This piece hangs over a curtain rod of 15 to 40 mm and holds two rollers on it, while a sprung wire pulls it down with up to 53 N for years. Datum is the point where the rollers' axes meet; from there they slope down at 45 degrees, one to the room and one to the wall. Each roller, 18.4 mm in diameter and 15.6 mm long, is centred 22.8 mm down its axis and runs on two 4 x 13 x 5 mm bearings. The front shaft is the 4 mm wire itself. It enters along the axis, is straight from 46.3 mm to its tip at 7.5 mm, and has a 2 mm cross hole at 11 mm, square to the wire and turned about it to lie 30 degrees from the hook's width. The rear shaft is a 4 x 32 mm pin. Curtain rings push sideways with 30 N. 400,000 a year, and in plain view.

If the wire ended in the nose, the strips beside the roller window would carry 53 x 22 = about 1,170 N mm for years, over 11 MPa. PC-ABS would creep. So the wire's bore runs on past the window to the apex, where a slanted 2 mm pin through a buttress locks it, and steel carries the moment past the window.

The wire's tip is 7.5 mm short of the apex, though, and from there the moulding is alone. On a 40 mm rod the rear roller pushes with 53 / (2 cos 45°) = 37.5 N, 24.7 mm from the middle of the section over the throat: about 930 N mm, and some 12 MPa in that hollow section. PC-ABS would creep there too, so the hook is of polycarbonate with 20 % glass fibre, which bears about 20 MPa for years. The strips could then carry their load as well, but the wire is the front roller's shaft in any case, and spares them. The covers' designer is asked for the same plastic, so that they weld and match. Glass wears tools and shows on the skin: the mould is hardened and finely textured, and the drill is of carbide.

The moulding is 27 mm wide and about 10 mm thick, with 2 mm walls. Each window, 19.4 x 17 mm, clears its roller and has a solid frame. A 7.4 mm spine holds the shafts in closed holes. The rear pin enters by a slot at the apex, slides through its first seat and is pressed into the second. Small pads on the window's ends meet only the bearings' inner rings.

The mould parts along the spine. Slides form the hollows, windows and wire bore, and the slanted hole is drilled. A ledge round the top takes welded covers. Their seats are flat under the covers' 0.35 mm weld ridges: in grooves of that depth the ridges would find nothing to melt into.

CAD program (CadQuery, mm):

```python
"""Hook, moulded in polycarbonate with 20 % glass fibre."""

import math
import cadquery as cq

DRAFT = 0.7
PRESS = 0.03
SLIP = 0.1
WIRE_D = 4  # rounded up to the bore of the front roller's bearings
SLOPE, HOOK_W, HOOK_TOP, HOOK_LOW, HOOK_WALL = 45, 27, 5.3, -5, 2  # top and underside, from the rollers' axes
RIDGE_R, RIDGE_EDGE_R, THROAT_R, HOOK_CORNER = 18, 24, 4, 4
NOSE, NIPPLE_D, NIPPLE_L = 43.5, 7.5, 2.5  # along the leg, from where the rollers' axes meet
LID_T, LID_INSET, BELLY = 1.3, 1.3, 0.15
ROLLER_S = 22.8
WINDOW = (19.4, 17)
WINDOW_R = 1.5
ROLLER_BEARING = (4, 13, 5)
THRUST_PAD = (5.2, 0.55)
PIN_SEAT = 5.5
WIRE_TIP_S, SPINE_W = 7.5, 7.4  # inside the hook
HOOK_PIN, HOOK_PIN_S, HOOK_PIN_SLANT = (2, 12), 11, 30  # it lies aslant, so that it goes in under the cover


def sin(a):
    return math.sin(math.radians(a))


def cos(a):
    return math.cos(math.radians(a))


def tan(a):
    return math.tan(math.radians(a))


HALF_TURN = cq.Location((0, 0, 0), (0, 0, 1), 180)
FRONT_LEG = cq.Location((0, 0, 0), (1, 0, 0), SLOPE) * HALF_TURN  # y runs down the leg, z stands square to it
LEGS = [FRONT_LEG, HALF_TURN * FRONT_LEG]
HOOK_PIN_AT = FRONT_LEG * cq.Location((0, HOOK_PIN_S, 0), (0, 1, 0), 90 - HOOK_PIN_SLANT)  # z runs along the pin, from the wire's axis


def placed(place, body):
    return cq.Workplane(obj=body.val().moved(place))


def about(middle, size):
    return middle - size / 2, middle + size / 2


def block(x, y, z, way=0, draft=DRAFT):
    """A box over three spans. With a way, up (1) or down (-1), it narrows by the draft in that direction."""
    root = z[1] if way < 0 else z[0]
    plane = cq.Plane((sum(x) / 2, sum(y) / 2, root), (1, 0, 0), (0, 0, way or 1))
    return cq.Workplane(plane).rect(x[1] - x[0], y[1] - y[0]).extrude(z[1] - z[0], taper=draft if way else 0)


def turned(outline):
    """A solid of revolution about y, from (radius, height) corners."""
    return cq.Workplane("XY").polyline(outline).close().revolve(360, (0, 0, 0), (0, 1, 0))


def hook_roof(under=0):
    """All that lies below the hook's top, which is crowned over the ridge."""
    wires = []
    foot = (HOOK_TOP - under) / cos(SLOPE) - 50 * tan(SLOPE)
    for x in (-16, 0, 16):
        r = RIDGE_R + (RIDGE_EDGE_R - RIDGE_R) * (2 * x / HOOK_W) ** 2 - under
        middle = (HOOK_TOP - under - r) / cos(SLOPE)
        side, shoulder = r * sin(SLOPE), middle + r * cos(SLOPE)
        wires.append(
            cq.Workplane("YZ", origin=(x, 0, 0))
            .moveTo(-50, foot)
            .lineTo(-side, shoulder)
            .threePointArc((0, middle + r), (side, shoulder))
            .lineTo(50, foot)
            .close()
            .val()
        )
    return cq.Workplane(obj=cq.Solid.makeLoft(wires))


def hook_bar(inset=0, floor=0):
    """The hook's sides and underside: one section, bent over the rod and turned round at both noses."""
    lean, high, bend, straight = tan(2.5), HOOK_TOP + 3, THROAT_R - HOOK_LOW, NOSE - HOOK_W / 2
    half, start = HOOK_W / 2 - inset, bend * tan(SLOPE)
    keel = (0, HOOK_LOW + floor if floor else HOOK_LOW - BELLY)
    corners = [(half - (HOOK_TOP - n) * lean, n) for n in (HOOK_LOW + floor, high)]

    def section(points):
        return (
            cq.Sketch()
            .polygon([*points, points[0]])
            .vertices()
            .filter(lambda v: v.Y < 0 and abs(v.X) > 1)
            .fillet(HOOK_CORNER - min(inset, floor))
        )

    whole = section([keel, *corners, *[(-x, n) for x, n in corners[::-1]]])
    right = section([keel, *corners, (0, high)])
    arch = (
        cq.Workplane("XZ", origin=(0, start, 0))
        .placeSketch(whole)
        .revolve(2 * SLOPE, (0, -bend, 0), (1, -bend, 0))
    )
    leg = cq.Workplane("XZ", origin=(0, start, 0)).placeSketch(whole).extrude(start - straight)
    nose = cq.Workplane("XZ", origin=(0, straight, 0)).placeSketch(right).revolve(180, (0, 0, 0), (0, 1, 0))
    bar = placed(FRONT_LEG, arch)
    for place in LEGS:
        bar = bar.union(placed(place, leg)).union(placed(place, nose))
    return bar


WINDOW_S, PIN_S = about(ROLLER_S, WINDOW[1]), about(ROLLER_S, WINDOW[1] + 2 * PIN_SEAT)


def roller_window():
    """Along a leg, as are the features that follow."""
    outline = cq.Sketch().rect(*WINDOW).vertices().fillet(WINDOW_R)
    plane = cq.Plane((0, ROLLER_S, HOOK_TOP + 0.5), (1, 0, 0), (0, 0, -1))
    return cq.Workplane(plane).placeSketch(outline).extrude(HOOK_TOP - HOOK_LOW + 2, taper=0.6)


def wire_bore():
    r, mouth, end = (WIRE_D + SLIP / 2) / 2, NOSE + NIPPLE_L, WIRE_TIP_S - 0.2
    return turned([(0, mouth), (r + 0.3, mouth), (r, mouth - 0.3), (r, end), (0, end)])


def roller_pin_bore():
    """The pin slides through its first seat and the bearings, and is pressed into the second."""
    d = ROLLER_BEARING[0]
    first, second = (d + SLIP / 2) / 2, (d - PRESS) / 2
    return turned([(0, PIN_S[0] - 0.1), (first + 0.15, PIN_S[0] - 0.1), (first, PIN_S[0] + 0.2), (first, WINDOW_S[1] + 0.2), (second, WINDOW_S[1] + 0.6),
                   (second, PIN_S[1]), (1.4, PIN_S[1]), (1.3, NOSE - HOOK_WALL - 0.5), (0, NOSE - HOOK_WALL - 0.5)])


def pin_buttress():
    """Holds the hook pin; one of its flanks stands square to the pin, for the drill."""
    def half(n):
        return (HOOK_PIN[1] / 2 - n * sin(HOOK_PIN_SLANT)) / cos(HOOK_PIN_SLANT)
    start = HOOK_PIN_S - HOOK_PIN[0] / 2 - 1
    corners = [cq.Vector(way * half(n), start + (n - HOOK_TOP) * tan(DRAFT), n) for way in (1, -1) for n in (HOOK_LOW, HOOK_TOP)[::way]]
    face = cq.Face.makeFromWires(cq.Wire.makePolygon(corners, close=True))
    return cq.Workplane(obj=cq.Solid.extrudeLinear(face, cq.Vector(0, WINDOW_S[0] - start, 0)))


def thrust_pad(s, way):
    """On an end wall of the window; it runs out at the underside, so that the slide can leave."""
    plane = cq.Plane((0, s - way * 0.2, HOOK_LOW), (0, 0, 1), (0, way, 0))
    return cq.Workplane(plane).slot2D(-2 * HOOK_LOW + THRUST_PAD[0], THRUST_PAD[0]).extrude(THRUST_PAD[1] + 0.2)


def apex_slot():
    """The rear roller's pin goes in through this slot in the spine; along the front leg."""
    width = about(0, ROLLER_BEARING[0] + 0.8)
    return block(width, (-6, 2.6), (-PIN_S[0], 9), -1, 0.6).union(block(width, (0, WIRE_TIP_S - 1.7), (HOOK_LOW + 1.7, 9), -1, 0.6))


def hook_moulding():
    """The wire passes through nose and front roller into the apex, so the steel carries the clamp's moment past the front window; both shafts lie in closed holes."""
    bar = hook_bar()
    hook = bar.intersect(hook_roof())
    rim = [e for f in hook.faces("%BSPLINE").vals() for e in f.Edges()]
    hook = hook.newObject([e for e in rim if sum(e.isSame(other) for other in rim) == 1]).fillet(0.7)
    hook = hook.cut(hook_bar(HOOK_WALL + 0.2, HOOK_WALL))
    # A spine for the shafts, a solid frame round each window, and a buttress for the pin that locks the wire
    inside, high = hook_bar(1, 1).intersect(hook_roof(LID_T - 0.2)), (HOOK_LOW - 1, HOOK_TOP)
    for place, half in zip(LEGS, ((-60, 0), (0, 60))):
        spine = placed(place, block(about(0, SPINE_W), (-6, NOSE), high, 1))
        frame = placed(place, block(about(0, HOOK_W), about(ROLLER_S, WINDOW[1] + 2 * HOOK_WALL), high, 1))
        hook = hook.union(spine.intersect(block((-9, 9), half, (-60, 9))).intersect(inside))
        hook = hook.union(frame.intersect(inside))
    hook = hook.union(placed(FRONT_LEG, pin_buttress()).intersect(inside))
    nipple = turned([(0, NOSE - 2), (NIPPLE_D / 2 + 0.6, NOSE - 2), (NIPPLE_D / 2 + 0.6, NOSE - 0.4), (NIPPLE_D / 2, NOSE + 0.5),
                     (NIPPLE_D / 2 - 0.1, NOSE + NIPPLE_L - 0.6), (NIPPLE_D / 2 - 0.6, NOSE + NIPPLE_L - 0.1), (0, NOSE + NIPPLE_L)])
    hook = hook.union(placed(FRONT_LEG, nipple))
    hook = hook.cut(hook_bar(LID_INSET - 0.1, 1).cut(hook_roof(LID_T)))  # the covers' seats, flat for their weld ridges to melt into
    for place in LEGS:
        hook = hook.cut(placed(place, roller_window()))
    for place in LEGS:
        for s, way in zip(WINDOW_S, (1, -1)):
            hook = hook.union(placed(place, thrust_pad(s, way)).intersect(bar))
    return (
        hook.cut(placed(FRONT_LEG, apex_slot()))
        .cut(placed(FRONT_LEG, wire_bore()))
        .cut(placed(LEGS[1], roller_pin_bore()))
    )


pin_hole = cq.Workplane("XY", origin=(0, 0, HOOK_PIN[1] / 2 + 1)).circle(HOOK_PIN[0] / 2).extrude(-(HOOK_PIN[1] + 1.3))

result = hook_moulding().cut(placed(HOOK_PIN_AT, pin_hole))
```
